- Crosshead of a gripper: a lead screw lifts it, and it pulls three finger couplers.
- Datum: screw axis.
- Nut: 32 mm body, 56 mm flange underneath, four M5 screws on a 44 mm circle, on the diagonals.
- Two guide bushes, 24 mm outside, at x ±50, y 0.
- Couplers: 12 mm thick with 24 mm round ends, on 12 mm pins at r 68, in directions -135, -45 and 45 degrees. Pin head and circlip sit 32 mm apart.
- Buffers of 25 mm diameter at y ±48, above and below, their faces 80 mm apart. Stroke: 50 mm.
- Two inductive switches, one for each end of the stroke, look along y from y -63. Their range is 2 mm on aluminium.
- Load: 9.9 kN from the nut; two opposed couplers may take 4.95 kN each.
- 120 a year.

Buffers 80 mm apart and a stroke of 50 mm leave 30 mm for the thickness, and I use all of it. An arm is a cantilever from the nut's flange at r 28 to its pin at r 68: 4,950 N x 40 mm = 198 N m. On a section 32 x 30 mm that is 41 MPa. In 7075-T6 this leaves a large margin at a third of steel's mass.

The spider is milled from plate on both sides. Each arm ends in a fork with a slot of 12.4 mm, which gives the coupler 0.2 mm of play on each side. The three pin holes are reamed in a jig, so that the fingers start level.

The ears round the guide bushes keep 8 mm of metal beside each 24 mm seat. Two lugs, 28 mm wide, cover the buffers and end at y ±62, so the switches see one of them across 1 mm. The nut's M5 threads are 15 mm deep, from below.

The part in CadQuery (millimetres):

```python
"""Spider."""

import math
import cadquery as cq

PITCH = {3: 0.5, 4: 0.7, 5: 0.8, 6: 1, 8: 1.25}
CORE = {3: 2.5, 4: 3.3, 5: 4.2, 6: 5, 8: 6.8}  # tap drills
LEAD_IN = 0.5
SIDE_PLAY = 0.2
FINGERS = (-135, -45, 45)  # directions of the fingers
BACK = 135
MILL_ROUND = 5.5
PIN_D = 12
CRANK_W = 32
EYE_R = 12
COUPLER_T = 12
SPIDER_R, SPIDER_T, SPIDER_SLOT, SPIDER_EAR, SPIDER_WEB, SPIDER_BACK = 68, 30, 19, 20, 50, 34
SPIDER_LUG, SPIDER_LUG_W = 62, 14  # two lugs meet the buffers; half their span and half their width
ROD_X = 50
GUIDE_BUSH_D = 24
NUT_D = 32
NUT_PCD = 44


def polar(r, angle, w=0):
    """The point r out along a direction and w to its left."""
    c, s = math.cos(math.radians(angle)), math.sin(math.radians(angle))
    return r * c - w * s, r * s + w * c


NUT_SCREWS = [polar(NUT_PCD / 2, a) for a in (*FINGERS, BACK)]
RODS = [(ROD_X, 0), (-ROD_X, 0)]
DOWN = (0, 0, -1)


def facing(body, way, origin, x_dir):
    """The body with a workplane that looks along way."""
    return body.copyWorkplane(cq.Workplane(cq.Plane(origin, x_dir, way)))


def below(body, points, z):
    # seen from below, y runs the other way
    return facing(body, DOWN, (0, 0, z), (1, 0, 0)).pushPoints([(x, -y) for x, y in points])


def seat(places, d, depth):
    """A reamed or bored hole with its lead-in."""
    return places.cskHole(d, d + 2 * LEAD_IN, 90, depth)


reach, w, ear = SPIDER_R + EYE_R, CRANK_W / 2, ROD_X + SPIDER_EAR
tips = lambda a: [polar(reach, a, -w), polar(reach, a, w)]
root = lambda y: (y + w * math.sqrt(2), -y, MILL_ROUND)  # where the flank of an arm meets an ear
web = (SPIDER_WEB - w * math.sqrt(2), -SPIDER_WEB, MILL_ROUND)
front = [(SPIDER_LUG_W, -SPIDER_LUG, 5), (SPIDER_LUG_W, -SPIDER_WEB, MILL_ROUND), web, *tips(FINGERS[1]), root(SPIDER_EAR), (ear, -SPIDER_EAR, 13), (ear, SPIDER_EAR, 13)]
back = [(root(SPIDER_EAR)[0], SPIDER_EAR, MILL_ROUND), *tips(FINGERS[2]), (SPIDER_LUG_W, SPIDER_LUG_W + w * math.sqrt(2), MILL_ROUND), (SPIDER_LUG_W, SPIDER_LUG, 5), (-SPIDER_LUG_W, SPIDER_LUG, 5),
        (-SPIDER_LUG_W, SPIDER_EAR + SPIDER_BACK - SPIDER_LUG_W, 10), (-SPIDER_BACK, SPIDER_EAR, 10)]
outline = [*front, *back, *[(-x, *rest) for x, *rest in front[::-1]]]

spider = (
    cq.Workplane("XY", origin=(0, 0, -SPIDER_T / 2))
    .polyline([p[:2] for p in outline])
    .close()
    .extrude(SPIDER_T)
)
# a corner given as (x, y, size) is rounded
for x, y, size in (p for p in outline if len(p) > 2):
    spider = spider.edges(cq.selectors.NearestToPointSelector((x, y, 0))).fillet(size)

slot = (
    cq.Workplane("XY")
    .box(2 * SPIDER_SLOT, COUPLER_T + 2 * SIDE_PLAY, SPIDER_T)
    .edges("|Z")
    .fillet(MILL_ROUND)
    .translate((SPIDER_R, 0, 0))
)
for a in FINGERS:
    spider = spider.cut(slot.rotate((0, 0, 0), (0, 0, 1), a))

spider = seat(below(spider, [(0, 0)], -SPIDER_T / 2), NUT_D, SPIDER_T)
spider = seat(below(spider, RODS, -SPIDER_T / 2), GUIDE_BUSH_D, SPIDER_T)
# blind threads, drilled three pitches deeper
spider = below(spider, NUT_SCREWS, -SPIDER_T / 2).hole(5, 15)
spider = below(spider, NUT_SCREWS, -SPIDER_T / 2).hole(CORE[5], 15 + 3 * PITCH[5])
for a in FINGERS:
    flank = facing(spider, (*polar(0, a, 1), 0), (*polar(SPIDER_R, a, CRANK_W / 2), 0), (0, 0, 1))
    spider = seat(flank.pushPoints([(0, 0)]), PIN_D, CRANK_W)

result = spider
```
